Where each arm of a spraying drone enters the body there is a gap that lets in mud and wash water. We want it covered. Datum is the arm's axis at the body's outer face, which leans back 1° above and below the axis. The arm is an aluminium tube, 40 mm square with 16 mm corner radii. The hole in the face is up to 43 mm wide and 40.4 mm high. On some arms it sits 1.3 mm to one side, so its rounded corners reach 23.9 mm from the axis. On one arm a clamp begins 21 mm out from the face. The cover goes on over the tube's free end before the hinge is fitted, and must then stay put through vibration and hosing. -20 to 50 °C, sun, spray. Six per craft, 18,000 a year.

A stretched rubber ring holds on the tube without fasteners and covers the hole. As drawn its inner end is flat, so it touches the face only level with the axis and stands up to 0.45 mm off it at top and bottom (26 mm x tan 1°), where wash water still gets in. Before it is made, that end must be shaped to follow the face's 1° lean both ways. The outer end then needs a mark for the top, since the square bore also goes on a quarter turn wrong, which would double the gap to 0.9 mm. EPDM suits sun and water.

The bore repeats the tube's rounded square at 38.8 mm, 0.6 mm tight on each side. A moulded rubber bore of this size strays by some 0.35 mm, and at 50 °C the rubber outgrows the tube by about 0.16 mm, so a bore of 39.7 mm, with 0.3 mm of tightness in all, could end up 0.2 mm loose. The 38.8 mm bore stretches the ring by 2.9%, leaves about 0.7 mm of tightness after both losses, and still slides along the tube when wetted.

The body is 52 mm across at the face, so it passes the hole's furthest corner, at 23.9 mm, by 2.1 mm. One collar therefore serves centred and offset holes alike. It is 15 mm long, which leaves 6 mm to the nearest clamp. The outer 3 mm slope inward to shed water.

Thirty-six small ribs bring the diameter to 54 mm and give fingers a hold when the collar is pushed home. They end 4 mm short of the outer end. It is compression moulded round a core of the tube's shape.

The part in build123d (millimetres); this model still has the flat inner end, and lacks the mark for the top:

```python
"""Root collar."""

from build123d import *

DRAFT = 1.0
ROOT_SIZE = 40
ROOT_CORNER = 16
COLLAR_D, COLLAR_LENGTH, COLLAR_RIBS = 54, 15, 36


def turned(points, axis=Axis.Z, mode=Mode.ADD):
    """Revolves an outline of (radius, height) in the part that is being built."""
    revolve(Face(Wire.make_polygon([(r, 0, h) if axis == Axis.Z else (h, 0, r) for r, h in points])), axis, mode=mode)


def root_section(grow=0.0):
    with BuildSketch() as section:
        RectangleRounded(ROOT_SIZE + 2 * grow, ROOT_SIZE + 2 * grow, ROOT_CORNER + grow)
    return section.sketch


r = COLLAR_D / 2
with BuildPart() as collar:
    turned([(0, 0), (r - 1, 0), (r - 1.3, COLLAR_LENGTH - 3), (r - 3.5, COLLAR_LENGTH), (0, COLLAR_LENGTH)])
    with BuildSketch():
        with PolarLocations(r - 1.1, COLLAR_RIBS):
            Circle(1.1)
    extrude(amount=COLLAR_LENGTH - 4, taper=DRAFT)
    extrude(root_section(-0.6), amount=COLLAR_LENGTH, mode=Mode.SUBTRACT)  # stays tight after moulding tolerance and warmth

result = collar.part
```
